- Job: hollow pivot that joins a robot's beam to one end unit, letting the unit turn 40 degrees each way. It turns slowly and seldom.
- Datum: the beam head's face toward the end unit; plus is into the unit.
- Beam head: aluminium, 0 to -30 mm, bore 40 mm, with a 47 mm recess 3 mm deep at the far face. The spigot is fixed in it.
- Two plain polymer bushes, bore 40 mm, lie at 0.2 to 20.2 and 28.2 to 48.2 mm, flanges included.
- A loose thrust ring, 4 mm thick with a 40 mm bore, bears on the last flange.
- Six leads, about 20 mm across as a bundle, pass through the middle.
- Loads: 320 N pulling head and unit apart, and a tilting moment of 90 N m.
- Outdoors, no seal. 1,000 a year.

The leads need a way through, so this is a tube: 32 mm bore, with room for the bundle to twist. At 39.9 mm outside, 90 N m gives about 25 MPa, well within 303 stainless, which also stays smooth in unsealed bushes.

Press seat, journal and bore are turned in one chucking, so they run true to each other. The seat is 40.08 mm for a press fit in the head. The journal leaves 0.1 mm of play in the bushes.

The pull does not rely on the press fit. A 46 mm flange, 3 mm thick, sits in the head's recess on the beam side. At the other end a circlip groove of 37.5 x 1.85 mm starts at 52.4 mm, behind the thrust ring, and leaves 0.2 mm of end play there, as at the head.

The model, in build123d:

```python
"""Swivel spigot."""

from build123d import *

EDGE_BREAK = 0.5
HEAD_L = 30
SPIGOT_D, SPIGOT_BORE, SPIGOT_FLANGE, SPIGOT_FLANGE_T, SPIGOT_TO, SPIGOT_PRESS = 40, 32, 46, 3, 46, 0.08
BUSH_FLANGE_T = 2
BUSH_PLAY = 0.1
SWIVEL_L = 34
SWIVEL_FLANGE_T = 10
END_PLAY, COLLAR_T = 0.2, 4
SPIGOT_GROOVE, SPIGOT_SLOT = 37.5, 1.85  # DIN 471
UPPER_HEAD_AT = SWIVEL_FLANGE_T + BUSH_FLANGE_T + END_PLAY
COLLAR_AT = SWIVEL_L + BUSH_FLANGE_T + END_PLAY


def half_section(points):
    """A turned piece's half section, from (radius, z) points."""
    with BuildSketch(Plane.XZ) as section:
        with BuildLine():
            Polyline(*points, close=True)
        make_face()
    return section.sketch


def spigot_profile():
    """The spigot's outside and its bore, each from the flange to the tip; z points into the unit, and z = 0 lies 12.2 mm beyond the datum, the beam head's face."""
    c, start, seat, journal = EDGE_BREAK, -UPPER_HEAD_AT - HEAD_L, (SPIGOT_D + SPIGOT_PRESS) / 2, (SPIGOT_D - BUSH_PLAY) / 2
    groove, r = COLLAR_AT + COLLAR_T, SPIGOT_BORE / 2
    outside = [(SPIGOT_FLANGE / 2, start), (SPIGOT_FLANGE / 2, start + SPIGOT_FLANGE_T), (seat, start + SPIGOT_FLANGE_T), (seat, -UPPER_HEAD_AT - 2), (journal, -UPPER_HEAD_AT),
               (journal, groove), (SPIGOT_GROOVE / 2, groove), (SPIGOT_GROOVE / 2, groove + SPIGOT_SLOT), (journal, groove + SPIGOT_SLOT), (journal, SPIGOT_TO - 2 * c), (journal - 2 * c, SPIGOT_TO)]
    return outside, [(r + 2 * c, start), (r, start + 2 * c), (r, SPIGOT_TO - 2 * c), (r + 2 * c, SPIGOT_TO)]


outside, bore = spigot_profile()
with BuildPart() as spigot:
    revolve(half_section(outside + bore[::-1]), Axis.Z)

result = spigot.part
```
